Housing of an air-driven three-jaw gripper with steel jaws, 3,000 a year. Datum: mounting face, z = 0.
- Machine plate: 17 mm spigot, 1.2 high; 2 mm pins at 120° and 300°, M3 screws at 30°, 150°, 270° from behind or midway from the front, all on a 25 mm circle.
- Cap: 17 mm, z 2.5–5.45, on a DIN 472 ring; O-ring 17.4 across once on the cap.
- Piston: 16 mm; seal 16.7 across once on the piston, centred z 9.3–11.85; front stop z 18.2.
- Shaft: 5.96 mm, U-cup 6×8×1.7; its head, three 3.9 mm arms to radius 7.7, enters from the front, stops at z 23.5.
- Jaws in line with rear screws: flange 8×3.93 from z 25, neck 4.98, travel 2.14; hooks 6.6 wide in to radius 2.
- Cover: 17.85×0.5, face at z 32; M2 screws midway, 12.5 mm circle.
- Two M3 air fittings, two 4 mm round switches; 0.7 MPa.

The switches need long grooves with narrowed mouths, which an extruded 6061-T6 section brings with it. The rest is turned from both ends and milled, then hard anodised, because steel jaws slide in it.

The diameter is 30 mm, which leaves 1 mm outside the M3 threads. A wall from z 18.2 to 23.5 parts air from mechanism, guides the shaft and holds its seal in a groove 8 mm across.

Both loose seals are led in. The O-ring enters on ramps from 17.6 mm. The piston seal travels in a 17 mm relief past the rear port, and a 20° ramp closes it to 16 mm before z 8.5.

The T-slots are 5.05 mm at the neck and 8.6 × 4 mm below, with a relieved floor so that the jaw rides on two lands. The cam's arms pass down the same necks. Pockets 8 mm deep sink the front screws' heads. At the switch grooves the pressure wall is 1.5 mm: 0.7 × 8.5 / 1.5 = 4 MPa.

CAD program (CadQuery, mm):

```python
"""Body."""

from math import cos, radians, sin, sqrt, tan
import cadquery as cq

BODY_D, BODY_L = 30, 32
NOSE_CHAMFER_W, NOSE_CHAMFER_H = 1.5, 1.2
LEAD_IN = 0.3
EDGE = 0.2
JAW_ANGLES = (270, 30, 150)
MOUNT_ANGLES = (90, 210, 330)
MOUNT_PCD = 25
MOUNT_HOLE_D, MOUNT_SINK_D = 3.4, 4
POCKET_W, POCKET_DEPTH, POCKET_EDGE = 6, 8, 0.15
GROOVE_ANGLES = (MOUNT_ANGLES[1] - 26, MOUNT_ANGLES[1] + 26)  # for round 4 mm cylinder switches
GROOVE_D, GROOVE_R, GROOVE_MOUTH, GROOVE_LIP = 4.2, 12.1, 3.3, 0.3
M3 = 3
M3_DRILL = 2.5
M3_SINK = 3.3
M2 = 2
M2_DRILL = 1.6
M2_SINK = 4.4
DRILL_POINT = 118
REGISTER_D, REGISTER_DEPTH = 17, 1.5
REAR_THREAD, REAR_DRILL = 4.5, 6
PIN_D, PIN_DEPTH, PIN_DRILL_D, PIN_DRILL, PIN_ANGLE = 2, 2, 1.85, 2.6, 120
PIN_SLOT_L = 3
BORE_D, BORE_END = 16, 18.2  # a flat floor; the lathe has no face-grooving tool for a boss round the rod seal
RAMP_ANGLE, SEAT_ANGLE = 20, 30  # to the axis: the ramps that close the seals, and the cap's seat
RING_GROOVE_D, RING_GROOVE_W = 17.8, 1.1  # DIN 472 for a bore of 17
MOUTH_D = 17.6  # the cap's O-ring, 17.4 as fitted, enters the register and leaves the ring groove on ramps from this size
SEAT_Z, SEAT_D = 5.25, 16.5  # a low ridge, sloped both ways, stops the cap clear of the ring groove
RAMP_Z = 7.1  # the piston seal, 16.7 as fitted, passes the rear port in the register's 17, and is closed from here
ROD_D = 6
ROD_GROOVE_D, ROD_GROOVE_W, ROD_GROOVE_Z = 8, 2, 19
CHAMBER_D, CHAMBER_Z, CHAMBER_R, CHAMBER_CORNER = 7.4, 23.5, 10.5, 2
PORT_Z, PORT_PITCH = 6.5, 11
PORTS = {"open": (0, PORT_Z), "close": (300, PORT_Z + PORT_PITCH)}
SPOT_D, SPOT_DEPTH, SPOT_BLEND = 6.2, 0.5, 0.3
PORT_THREAD, PORT_DRILL, PORT_BLEED_D, PORT_BLEED = 4, 5, 1, 6.8  # depths and the drilling into the bore
SLOT_Z, SLOT_H = 25, 4
NECK_W = 5
SLIDE_PLAY = 0.07  # 0.04 once the hard coat and the phosphate are on
JAW_W = NECK_W - 0.02
SLOT_NECK_W = JAW_W + SLIDE_PLAY
SLOT_W = 8.6
SLOT_END_R, SLOT_CUTTER_D = 6.3, 8  # the flange room ends round, 1 short of the plate screws' threads
HOOK_ROOM_W = 6.8  # for the jaws' hooks it runs on to the centre, also 1 clear of those threads
HOOK_ROOM_BLEND = 2  # the wall between the two rooms is rounded, to clear the flank of a closed jaw
LIP_CUTTER_D = 6
LIP_CUT_Z = SLOT_Z + SLOT_H + EDGE - (LIP_CUTTER_D - SLOT_NECK_W) / 2
RELIEF_W, RELIEF_DEPTH = 6, 0.7
RECESS_D, PLATE_T = 18, 0.5
SCREW_PCD = 12.5
SCREW_THREAD, SCREW_DRILL = 5.5, 6.4  # from the front face
OUTWARD = (False, True, False)


def polar(r, angle):
    return r * cos(radians(angle)), r * sin(radians(angle))


def cone_length(large, small, angle):
    """Between two diameters, at an angle to the axis."""
    return (large - small) / 2 / tan(radians(angle))


def port_plane(name):
    """The floor of a port's spot face, with its normal pointing out of the body."""
    angle, z = PORTS[name]
    return cq.Plane(origin=(*polar(BODY_D / 2 - SPOT_DEPTH, angle), z), xDir=(0, 0, 1), normal=(*polar(1, angle), 0))


POCKET_SLOPE = [cq.Vector(sqrt(r ** 2 - (POCKET_W / 2) ** 2), 0, z)  # where a pocket's walls cross the front chamfer: top and foot
                for r, z in ((BODY_D / 2 - NOSE_CHAMFER_W, BODY_L), (BODY_D / 2, BODY_L - NOSE_CHAMFER_H))]


def cut_at(body, tool, angles):
    """Cut with a tool that lies along +X, turned to each of the angles."""
    for angle in angles:
        body = body.cut(tool.rotate((0, 0, 0), (0, 0, 1), angle))
    return body


def blind_hole(d, depth, tap=0, tap_depth=0, sink=0):
    """What a drill, a tap or reamer and a countersink take away under z = 0."""
    point = d / 2 / tan(radians(DRILL_POINT / 2))
    mouth = max(tap, d) / 2
    top = [(sink / 2, 0), (mouth, mouth - sink / 2)] if sink else [(mouth, 0)]
    thread = [(mouth, -tap_depth), (d / 2, -tap_depth)] if tap else []
    half = [(0, 0), *top, *thread, (d / 2, -depth), (0, -depth - point)]
    return cq.Workplane("XZ").polyline(half).close().revolve(360, (0, 0, 0), (0, 1, 0))


def body_section():
    """The extruded profile, with its two switch grooves."""
    groove = (
        cq.Workplane("XY", origin=(GROOVE_R, 0, 0)).circle(GROOVE_D / 2).extrude(BODY_L)
        .union(cq.Workplane("XY", origin=(GROOVE_R, 0, 0)).box(GROOVE_D, GROOVE_MOUTH, BODY_L, centered=OUTWARD))
    )
    section = cut_at(cq.Workplane("XY").circle(BODY_D / 2).extrude(BODY_L), groove, GROOVE_ANGLES)
    return section.edges("|Z").filter(lambda e: e.Center().x < 0).fillet(GROOVE_LIP)


def cylinder_wall():
    """From the ring groove to the floor: the O-ring's ramp, the cap's seat, the relief at the rear port, the piston seal's ramp and the bore."""
    r, ring_end, seat_l = REGISTER_D / 2, REGISTER_DEPTH + RING_GROOVE_W, cone_length(REGISTER_D, SEAT_D, SEAT_ANGLE)
    return [(MOUTH_D / 2, ring_end), (r, ring_end + cone_length(MOUTH_D, REGISTER_D, RAMP_ANGLE)),
            (r, SEAT_Z), (SEAT_D / 2, SEAT_Z + seat_l), (r, SEAT_Z + 2 * seat_l),
            (r, RAMP_Z), (BORE_D / 2, RAMP_Z + cone_length(REGISTER_D, BORE_D, RAMP_ANGLE)), (BORE_D / 2, BORE_END)]


def spot_face():
    """What is milled away over a port, blended into its floor at z = 0."""
    return cq.Workplane("XY").circle(SPOT_D / 2).extrude(2 * SPOT_DEPTH).faces("<Z").edges().fillet(SPOT_BLEND)


r, c = BODY_D / 2, LEAD_IN
ring_end, groove_end = REGISTER_DEPTH + RING_GROOVE_W, ROD_GROOVE_Z + ROD_GROOVE_W
body = body_section()

# Turned edges
for corner in (
    [(r - NOSE_CHAMFER_W, BODY_L), (r + NOSE_CHAMFER_W, BODY_L - 2 * NOSE_CHAMFER_H), (r + NOSE_CHAMFER_W, BODY_L)],
    [(r - EDGE, 0), (r + EDGE, 0), (r + EDGE, 2 * EDGE)],
):
    body = body.cut(cq.Workplane("XZ").polyline(corner).close().revolve(360, (0, 0, 0), (0, 1, 0)))

# Register, ring groove, cylinder, rod seal groove, cam chamber and plate recess
bore = (
    cq.Workplane("XZ")
    .polyline([
        (0, 0), (MOUTH_D / 2, 0), (REGISTER_D / 2, cone_length(MOUTH_D, REGISTER_D, SEAT_ANGLE)), (REGISTER_D / 2, REGISTER_DEPTH),
        (RING_GROOVE_D / 2, REGISTER_DEPTH), (RING_GROOVE_D / 2, ring_end), *cylinder_wall(),
        (ROD_D / 2 + c, BORE_END), (ROD_D / 2, BORE_END + c),
        (ROD_D / 2, ROD_GROOVE_Z), (ROD_GROOVE_D / 2, ROD_GROOVE_Z), (ROD_GROOVE_D / 2, groove_end),
        (ROD_D / 2, groove_end), (ROD_D / 2, CHAMBER_Z - c), (ROD_D / 2 + c, CHAMBER_Z),
        (CHAMBER_D / 2, CHAMBER_Z), (CHAMBER_D / 2, BODY_L - PLATE_T), (RECESS_D / 2, BODY_L - PLATE_T),
        (RECESS_D / 2, BODY_L), (0, BODY_L)])
    .close()
    .revolve(360, (0, 0, 0), (0, 1, 0))
)
body = body.cut(bore)

# T-slots: neck, room for flange and hooks, floor relief and the chamfers under the lips
neck = cq.Workplane("XY", origin=(0, 0, SLOT_Z)).box(BODY_D, SLOT_NECK_W, BODY_L - SLOT_Z, centered=OUTWARD)
body = cut_at(body, neck, JAW_ANGLES)
room = (
    cq.Workplane("XY", origin=(SLOT_END_R - SLOT_CUTTER_D / 2, 0, SLOT_Z))
    .box(BODY_D, SLOT_W, SLOT_H, centered=OUTWARD)
    .edges("|Z and <X").fillet(SLOT_CUTTER_D / 2)
    .union(cq.Workplane("XY", origin=(0, 0, SLOT_Z)).box(SLOT_END_R, HOOK_ROOM_W, SLOT_H, centered=OUTWARD))
    .edges("|Z").filter(lambda e: 1 < e.Center().x < SLOT_END_R - 1).fillet(HOOK_ROOM_BLEND)
)
body = cut_at(body, room, JAW_ANGLES)
relief = (
    cq.Workplane("XY", origin=(SLOT_END_R + r / 2, 0, SLOT_Z))
    .slot2D(r + RELIEF_W, RELIEF_W)
    .extrude(-RELIEF_DEPTH)
)
body = cut_at(body, relief, JAW_ANGLES)
lip_h = (LIP_CUTTER_D - SLOT_NECK_W) / 2 + EDGE
lips = (
    cq.Workplane("YZ", origin=(0, 0, LIP_CUT_Z))
    .polyline([(-LIP_CUTTER_D / 2, 0), (LIP_CUTTER_D / 2, 0), (LIP_CUTTER_D / 2 - lip_h, lip_h), (-LIP_CUTTER_D / 2 + lip_h, lip_h)])
    .close()
    .extrude(BODY_D)
)
body = cut_at(body, lips, JAW_ANGLES)

# Room for the cam's arms
arm_room = (
    cq.Workplane("XY", origin=(0, 0, CHAMBER_Z))
    .box(CHAMBER_R, SLOT_NECK_W, SLOT_Z - CHAMBER_Z, centered=OUTWARD)
    .edges("|Z and >X").fillet(CHAMBER_CORNER)
)
body = cut_at(body, arm_room, JAW_ANGLES)

# Through holes for M3 mounting screws, in pockets that are open to the side
for z, depth, taper in ((BODY_L - POCKET_DEPTH, POCKET_DEPTH, 0), (BODY_L - POCKET_EDGE, POCKET_EDGE, -45)):
    pocket = (
        cq.Workplane("XY", origin=(MOUNT_PCD / 2 + POCKET_W / 2, 0, z))
        .slot2D(2 * POCKET_W, POCKET_W)
        .extrude(depth, taper=taper)
    )
    body = cut_at(body, pocket, MOUNT_ANGLES)
top, foot = POCKET_SLOPE
slope_w, slope_h = POCKET_W / 2, 2 * POCKET_EDGE
slope = (  # the broken edge runs on down the front chamfer
    cq.Workplane(cq.Plane(origin=top, xDir=(0, 1, 0), normal=foot - top))
    .polyline([(-slope_w - 3 * POCKET_EDGE, slope_h), (slope_w + 3 * POCKET_EDGE, slope_h),
               (slope_w - POCKET_EDGE, -slope_h), (-slope_w + POCKET_EDGE, -slope_h)])
    .close()
    .extrude(2 * NOSE_CHAMFER_W, both=True)
)
body = cut_at(body, slope, MOUNT_ANGLES)
body = (
    body.copyWorkplane(cq.Workplane("XY", origin=(0, 0, BODY_L - POCKET_DEPTH)))
    .pushPoints([polar(MOUNT_PCD / 2, a) for a in MOUNT_ANGLES])
    .cskHole(MOUNT_HOLE_D, MOUNT_SINK_D, 90)
)

# Plate screws
plate_screw = blind_hole(M2_DRILL, SCREW_DRILL - PLATE_T, M2, SCREW_THREAD - PLATE_T, M2_SINK)
body = cut_at(body, plate_screw.translate((SCREW_PCD / 2, 0, BODY_L - PLATE_T)), MOUNT_ANGLES)

# Rear threads, pin hole and pin slot
rear_thread = blind_hole(M3_DRILL, REAR_DRILL, M3, REAR_THREAD, M3_SINK).rotate((0, 0, 0), (1, 0, 0), 180)
body = cut_at(body, rear_thread.translate((MOUNT_PCD / 2, 0, 0)), JAW_ANGLES)
pin_hole = blind_hole(PIN_DRILL_D, PIN_DRILL, PIN_D, PIN_DEPTH, PIN_D + 2 * EDGE).rotate((0, 0, 0), (1, 0, 0), 180)
body = cut_at(body, pin_hole.translate((MOUNT_PCD / 2, 0, 0)), [PIN_ANGLE])
pin_slot = cq.Workplane("XY", origin=(-MOUNT_PCD / 2, 0, 0)).slot2D(PIN_SLOT_L, PIN_D).extrude(PIN_DEPTH)
body = cut_at(body, pin_slot, [PIN_ANGLE])

# Ports
for name in PORTS:
    for tool in (
        spot_face(),
        blind_hole(M3_DRILL, PORT_DRILL, M3, PORT_THREAD, M3_SINK),
        blind_hole(PORT_BLEED_D, PORT_BLEED),
    ):
        body = body.cut(cq.Workplane(obj=tool.val().moved(port_plane(name).location)))

result = body
```
